Three of these hold the magnet of a spring-applied brake at an adjustable distance from an iron shield, so 12,000 are needed a year. An M5 screw clamps magnet, sleeve and shield together through each. From the shield's face, the magnet's face is 12.7 mm away, with holes threaded M10 x 1, 14 mm deep, on a 46 mm radius. Between them a steel armature, from 7 to 12.4 mm, slides 0.3 mm along the sleeves in slots 10.6 mm wide. A brake disc of 38 mm radius turns inside the ring of sleeves, and a rubber band of 53.7 mm radius surrounds it. Lining wear of 1.5 mm must be taken up by resetting the distance with a spanner. The armature pushes sideways with up to 95 N, and each screw may clamp with 6 kN.

Setting a distance and clamping it with a screw through the same place calls for a hollow screw. It is 24 mm long, threaded M10 x 1 at one end, with a 5.5 mm bore and a hexagon head that rests on the shield.

One sixth of a turn moves the magnet by 0.17 mm, fine enough for a 0.3 mm stroke. The thread is 11.3 mm deep in the magnet when new, so 2.7 mm is left for the 1.5 mm of wear. The plain part is 10 mm thick and guides the armature over most of its thickness.

The head is 12 mm across flats and 3.5 mm high. Its corners clear the disc by 1.1 mm and the band by 0.8 mm, so a larger hexagon would hardly fit.

It is turned from hexagon bar in free-cutting steel and zinc plated. The 6 kN clamp gives about 165 MPa at the thread's root.

The model, in CadQuery:

```python
"""Gap sleeve. Hollow M10 x 1 screw that sets the air gap and guides the armature."""

from math import cos, radians
import cadquery as cq

CLEAR = {4: 4.5, 5: 5.5, 6: 6.6, 10: 12}
SLEEVE_D = 10
SLEEVE_L = 24
SLEEVE_HEX = 12
SLEEVE_HEAD = 3.5

sleeve = (
    cq.Workplane("XY")
    .polygon(6, SLEEVE_HEX / cos(radians(30)))
    .extrude(SLEEVE_HEAD)
    .faces(">Z")
    .workplane()
    .circle(SLEEVE_D / 2)
    .extrude(SLEEVE_L - SLEEVE_HEAD)
    .faces(">Z")
    .edges()
    .chamfer(0.5)
    .faces(">Z")
    .workplane()
    .hole(CLEAR[5])
)

result = sleeve
```
